Two contacts under a floor robot take 19 V and 1.5 A from a dock's sprung pins each time it parks. 120,000 a year.

Measured from the contact's centre and its lower face:

- A cover below frames the contact with a 16 mm square window, in a recess 20.6 mm square. The room between the cover's frame and the chassis floor is about 0.5 mm high.
- The floor above is 2.2 mm thick. It has one slot, 3 × 6.8 mm, centred 10 mm from the contact's centre.
- The lead ends in a standard 4.8 mm push-on receptacle, which needs about 7 mm above the floor.
- The face must stay conductive through damp, wiping and scraping pins.

Contact face and lead connection can be one strip of metal, with no solder joint to crack. I stamp it from 0.46 mm brass C260, which bends sharply without cracking, and nickel-plate it against damp and wear.

The face is 20 mm wide, so the window's frame laps it by 1 to 2 mm and keeps it from dropping out. The floor above takes the pins' push. At one edge a blade 4.8 mm wide turns up through the slot, with an inner bend radius equal to the thickness. It ends 10 mm above the contact face, which leaves 7.3 mm above the floor for the receptacle.

The blade's section is 4.8 × 0.46 = 2.2 mm². At 1.5 A that is 0.7 A/mm², so heating is negligible.

The outline has one bend and no holes. A progressive die notches, bends and cuts it off in a single pass.

The model, in build123d:

```python
"""Charging pad. A square contact with a blade for a 4.8 receptacle; z = 0 is its contact face."""

import math
from build123d import *

PAD = 20
PAD_T = 0.46
PAD_TAB = (4.8, 10)


def polar(r, angle, about=(0, 0)):
    return about[0] + r * math.cos(math.radians(angle)), about[1] + r * math.sin(math.radians(angle))


def rect(x0, x1, y0, y1, r=0):
    with BuildSketch() as s:
        with Locations(((x0 + x1) / 2, (y0 + y1) / 2)):
            RectangleRounded(abs(x1 - x0), abs(y1 - y0), r) if r else Rectangle(abs(x1 - x0), abs(y1 - y0))
    return s.sketch


def sector(r0, r1, a0, a1):
    with BuildSketch() as s:
        with BuildLine():
            CenterArc((0, 0), r1, a0, a1 - a0)
            CenterArc((0, 0), r0, a0, a1 - a0)
            Line(polar(r0, a0), polar(r1, a0))
            Line(polar(r0, a1), polar(r1, a1))
        make_face()
    return s.sketch


def prisms(sketches, z0, z1, draft=0.0, on=Plane.XY):
    """Extrusions that have the sketch's size at z0 and narrow toward z1 by the draft."""
    solids = []
    for face in [f for s in (sketches if isinstance(sketches, list) else [sketches]) for f in s.faces()]:
        solid = Solid.extrude(face.moved(Location((0, 0, z0))), (0, 0, z1 - z0))
        if draft:
            walls = [f for f in solid.faces() if abs(f.normal_at().Z) < 0.5]
            solid = solid.draft(walls, Plane((0, 0, z0), z_dir=(0, 0, z1 - z0)), draft)
        solids.append(solid.moved(on.location))
    return solids


def pad(sketches, z0, z1, draft=0.0, on=Plane.XY):
    add(prisms(sketches, z0, z1, draft, on))


ACROSS = Plane((0, 0, 0), x_dir=(1, 0, 0), z_dir=(0, -1, 0))  # sketch in x and z, heights along -y

with BuildPart() as contact:
    pad(rect(-PAD / 2, PAD / 2 - 2 * PAD_T, -PAD / 2, PAD / 2), 0, PAD_T)
    bend = Pos(PAD / 2 - 2 * PAD_T, 2 * PAD_T) * sector(PAD_T, 2 * PAD_T, -90, 0)
    pad(bend + rect(PAD / 2 - PAD_T, PAD / 2, 2 * PAD_T, PAD_TAB[1]), -PAD_TAB[0] / 2, PAD_TAB[0] / 2, 0, ACROSS)

result = contact.part
```
